Please design the road wheel of a light solar rover for children; 800,000 a year, four on each.

The datum is the tyre's middle plane, with + pointing outward. The tyre is a plain rubber ring, 38 mm outside with a 3.8 mm round cord, and must stay on without glue. A hub with a 3.4 mm hexagon spigot pushes in from the inside. Its shoulder stops at -2.8 mm and the spigot ends at +4.1 mm. The rover's frame lies 10 mm inward of the datum.

For other builds, the wheel also takes the kit's push pins: 3.2 mm holes with 4.3 mm counterbores 0.6 mm deep, four on a 12 mm radius and three on a 6 mm radius, evenly spaced.

A child's hand can put 6.7 N on one wheel, and 20 to 30 N along its axis as it pushes the hub in. Drive torque is at most 8 mN·m, if one wheel takes it all. The cost aim is tight, so keep the tool simple.

A tyre groove normally needs slides in the mould. Here the lips that hold the tyre alternate: four on the front and four on the back, each 45° long. The parting line steps between them and the mould simply opens. The lips' ends lean 4° so that the mould halves close on each other without scraping.

The seat has a radius of 15.65 mm against the tyre's 15.2 mm, so the rubber is stretched 3% and grips. The lips stand 0.75 mm above it.

ABS suits the push fits and the light load. The disc is dished outward to +4.1 mm, which gives the hexagon 6.9 mm of length. Ribs 1 mm long near the back do the gripping. Three pockets from each side leave a 1.2 mm web in the middle, so the drum doesn't sink. Bosses carry the four outer pin holes through the thin disc. They end flush with the disc's face at +4.1 mm. The pins seat on a floor at +3.5 mm, so the counterbores on the front have their full 0.6 mm; bosses that ended 0.2 mm lower would leave them only 0.4 mm deep.

The part in FreeCAD (millimetres):

```python
"""Wheel. A dished disc. The lips that hold the tyre alternate from side to side, so the mould needs no slides."""

import FreeCAD as App
import Part
from FreeCAD import Vector
from math import cos, radians, sin, sqrt, tan

DRAFT = 0.7
SHUT_OFF = 4  # lean of the edges along which cavity and core slide shut on each other
HOLE = 3.2
MOUTH, MOUTH_DEPTH = 4.3, 0.6  # counterbore that leads a pin into each hole
CRUSH, EASE = 0.05, 0.06  # push fits, 20 to 30 N: tight across short ribs, which are trimmed in the tool, and easy between them
RIB_W, RIB_L = 0.9, 1
LAND = 2.8  # the hub's spigot is straight over this length from its shoulder, and has draft beyond it; the bore's ribs grip the straight part
WALL = 1.3
TYRE_D, TYRE_CORD = 38, 3.8
HUB_HEX = 3.4
RIM_R, RIM_HALF = TYRE_D / 2 - TYRE_CORD, 2.8
TYRE_BITE = 0.45  # the seat stretches the tyre by 3%
LIP_R, LIP_T, LIP_SPAN = 16.4, 1, 45
DISH_H, DRUM_R = 4.1, 9.4
OUTER_HOLES_R, INNER_HOLES_R, BOSS_R = 12, 6, 2.7
ORIGIN, X, Z = Vector(0, 0, 0), Vector(1, 0, 0), Vector(0, 0, 1)


def polar(radius, angle):
    return radius * cos(radians(angle)), radius * sin(radians(angle))


def around(shape, count, start=0):
    """Copies of the shape, spread evenly about z."""
    return [shape.rotated(ORIGIN, Z, start + i * 360 / count) for i in range(count)]


def prism(points, z, height):
    """A polygon of (x, y) points at this level, extruded along z."""
    corners = [Vector(x, y, z) for x, y in points]
    return Part.Face(Part.makePolygon(corners + corners[:1])).extrude(Vector(0, 0, height))


def turned(*points):
    """A half section of (radius, z) points, to be revolved about z."""
    corners = [Vector(r, 0, z) for r, z in points]
    return Part.Face(Part.makePolygon(corners + corners[:1]))


def sector(section, span, lean, level=0):
    """A piece of the ring with this half section, centred on +x. It spans its angle at the level, and its ends lean in above that."""
    piece = section.rotated(ORIGIN, Z, -span).revolve(ORIGIN, Z, 2 * span)
    size = LIP_R + 4
    for end, y in ((1, -size), (-1, 0)):
        share = Part.makeBox(size, size, 20, Vector(0, y, -10))
        share.rotate(ORIGIN, X, end * lean)
        share.rotate(ORIGIN, Z, end * span / 2)
        share.translate(Vector(0, 0, level))
        piece = piece.common(share)
    return piece


def pin_hole(bottom, top, land):
    """The kit's hole from bottom to top, with a counterbore at the top and the bottom. It has draft below a land."""
    r, m, lean = HOLE / 2, MOUTH / 2, 0.05
    low = [(m + lean, bottom), (m, bottom + MOUTH_DEPTH), (r + lean, bottom + MOUTH_DEPTH), (r, top - MOUTH_DEPTH - land)]
    high = [(r, top - MOUTH_DEPTH), (m, top - MOUTH_DEPTH), (m, top)]
    return turned((0, bottom), *low, *high, (0, top)).revolve(ORIGIN, Z, 360)


def hexagon_bore(across_flats, bottom, top, ribs):
    """A push-fit hexagon hole with a lead-in at each open end; its ribs begin at this height."""
    r = across_flats / sqrt(3)
    bore = prism([polar((across_flats + EASE) / sqrt(3), 60 * i) for i in range(6)], bottom, top - bottom)
    # a rib on every other flat
    rib = Part.makeBox(RIB_W, RIB_W, RIB_L, Vector((across_flats - CRUSH) / 2, -RIB_W / 2, ribs))
    bore = bore.cut(around(rib, 3, 30))
    lead_ins = [Part.makeCone(r + 0.1, r - 0.5, 0.5, Vector(0, 0, end), Vector(0, 0, way)) for end, way in ((bottom, 1), (top, -1))]
    return bore.multiFuse(lead_ins).removeSplitter()


groove, rim_in, under, web = RIM_HALF - LIP_T, RIM_R - WALL, DISH_H - 1.5, 0.6
wheel = turned((0, DISH_H), (10.4, DISH_H), (13.8, RIM_HALF), (RIM_R - 0.4, RIM_HALF), (RIM_R - 0.4, -RIM_HALF),
               (rim_in, -RIM_HALF), (rim_in - 0.1, RIM_HALF - WALL),
               (10.4, under), (DRUM_R, under), (DRUM_R - 0.1, -RIM_HALF), (0, -RIM_HALF)).revolve(ORIGIN, Z, 360)

added = []
for side, start in ((1, 0), (-1, LIP_SPAN)):
    section = [(RIM_R - 0.6, RIM_HALF), (LIP_R, RIM_HALF), (LIP_R, groove), (RIM_R + TYRE_BITE, groove),
               (RIM_R + TYRE_BITE - 0.07, -groove), (RIM_R - 0.3, -RIM_HALF), (RIM_R - 0.6, -RIM_HALF)]
    # the ends of a lip lean, and it narrows toward its own side
    lip = sector(turned(*[(r, side * z) for r, z in section]), LIP_SPAN, side * SHUT_OFF)
    added += around(lip, 4, start)

# bosses, flush with the disc's face, so that the counterbores have their full depth
boss = turned((0, -RIM_HALF), (BOSS_R - 0.1, -RIM_HALF), (BOSS_R, under + 0.1),
              (BOSS_R - 0.05, DISH_H), (0, DISH_H)).revolve(ORIGIN, Z, 360)
added += around(boss.translated(Vector(OUTER_HOLES_R, 0, 0)), 4, 45)

# wedges behind the notches
added += around(prism([(9, -3.4), (14.2, -1.6), (14.2, 1.6), (9, 3.4)], RIM_HALF - 0.1, -2), 4)
wheel = wheel.multiFuse(added).removeSplitter()

# notches
notches = around(prism([(10.8, -2), (14.1, -1), (14.1, 1), (10.8, 2)], DISH_H, -2), 2)
notches += around(prism([(11.6, -1.4), (14.2, -0.3), (14.2, 0.3), (11.6, 1.4)], DISH_H, -2), 2, 90)
wheel = wheel.cut(notches)

# pockets between the spokes
for start, end, way in ((DISH_H, web, -1), (-RIM_HALF, -web, 1)):
    inset = abs(end - start) * tan(radians(DRAFT))
    section = turned((3.2, start), (8.2, start), (8.2 - inset, end), (3.2 + inset, end))
    wheel = wheel.cut(around(sector(section, 60, way * DRAFT, start), 3, 45))

hole = pin_hole(-RIM_HALF, DISH_H, land=1.5)
wheel = wheel.cut(around(hole.translated(Vector(OUTER_HOLES_R, 0, 0)), 4, 45))
wheel = wheel.cut(around(hole.translated(Vector(INNER_HOLES_R, 0, 0)), 3, 225))
wheel = wheel.cut(hexagon_bore(HUB_HEX, -RIM_HALF, DISH_H, LAND / 2 - RIM_HALF).rotated(ORIGIN, Z, 30))

result = wheel.removeSplitter()
Part.show(result)
```
